Needed: a support for the rotating ball screw nut that lifts a robot's tool shaft. It stands on the arm's cast frame.

Datum: shaft axis; z = 0 on the frame's pads; x toward the elbow.

- Frame: M4 threads at x = 5 and 26, y = ±38; 4 mm dowels at x = 15.5, y = ±38.
- Nut bearing: 48 mm seat that rises 15 mm from a 64 mm flange. The flange's upper face lies at z = 0, and six M4 screws come up through it on a 56 mm circle.
- The nut must stay in line with a second nut bored into the frame below.
- Thrust 450 N up or down; a belt that transmits up to 125 N pulls the nut sideways, 16.5 mm below the pads.
- The cover's inside is about 40 mm in front of the shaft axis.
- Dry, indoors; 1,500 a year.

The job is a flat bridge between two pads with one accurate bore, so I mill it from 6061-T6 plate. It needs no die and little cutting.

The plate is 11 mm thick. A 16 mm screw through the bearing's 6 mm flange then has 10 mm of thread, and the 48 mm bore holds most of the bearing's 15 mm seat. The flange bears on the underside, so upward thrust on the nut goes straight into the plate. Downward thrust hangs on the six M4 screws, 75 N each.

Alignment with the lower nut comes from the two dowels. The four M4 screws have clearance and only clamp.

In front the outline is an arc of 34 mm radius about the shaft. It keeps 4 mm of metal outside the threads and about 6 mm of air to the cover. At the pads the plate widens to 86 mm to take the screws.

The part in CadQuery (millimetres):

```python
"""Nut carrier."""

import math
import cadquery as cq

L2 = 275
CLEAR = {3: 3.4, 4: 4.5, 5: 5.5, 8: 9}
LEAD_IN = 0.5
DOWEL_D = 4


def bolt_circle(count, d, start=0):
    return [polar(d / 2, start + 360 * k / count) for k in range(count)]


def polar(r, angle):
    return r * math.cos(math.radians(angle)), r * math.sin(math.radians(angle))


def both_sides(*points):
    return [(x, side * y) for x, y in points for side in (1, -1)]


CARRIER_SCREWS, CARRIER_DOWELS = both_sides((-270, 38), (-249, 38)), both_sides((-259.5, 38))
NUT_SEAT_D = 48
NUT_SCREWS = bolt_circle(6, 56, 30)
CARRIER_T, CARRIER_R, CARRIER_HALF = 11, 34, 43

CARRIER_END = CARRIER_SCREWS[2][0] + L2 + 6


def carrier_outline():
    side = polar(CARRIER_R, 135)
    corner = (side[0] + CARRIER_HALF - side[1], CARRIER_HALF)
    return (
        cq.Workplane("XY")
        .moveTo(*side)
        .threePointArc((-CARRIER_R, 0), (side[0], -side[1]))
        .lineTo(corner[0], -CARRIER_HALF)
        .lineTo(CARRIER_END + 2, -CARRIER_HALF)
        .lineTo(CARRIER_END + 2, CARRIER_HALF)
        .lineTo(*corner)
        .close()
    )


carrier = carrier_outline().extrude(CARRIER_T).edges("|Z and (>Y or <Y)").fillet(5)

# The nut seat has a lead-in at its mouth.
carrier = (
    carrier.faces(">Z").workplane(origin=(0, 0, 0))
    .hole(NUT_SEAT_D)
    .edges(cq.selectors.NearestToPointSelector((0, 0, 0)))
    .chamfer(LEAD_IN)
)

carrier = (
    carrier.faces(">Z").workplane(origin=(0, 0, 0))
    .pushPoints(NUT_SCREWS)
    .hole(4)
    .faces(">Z").workplane(origin=(L2, 0, 0))
    .pushPoints(CARRIER_SCREWS)
    .hole(CLEAR[4])
    .faces(">Z").workplane(origin=(L2, 0, 0))
    .pushPoints(CARRIER_DOWELS)
    .hole(DOWEL_D + 0.05)
)

result = carrier
```
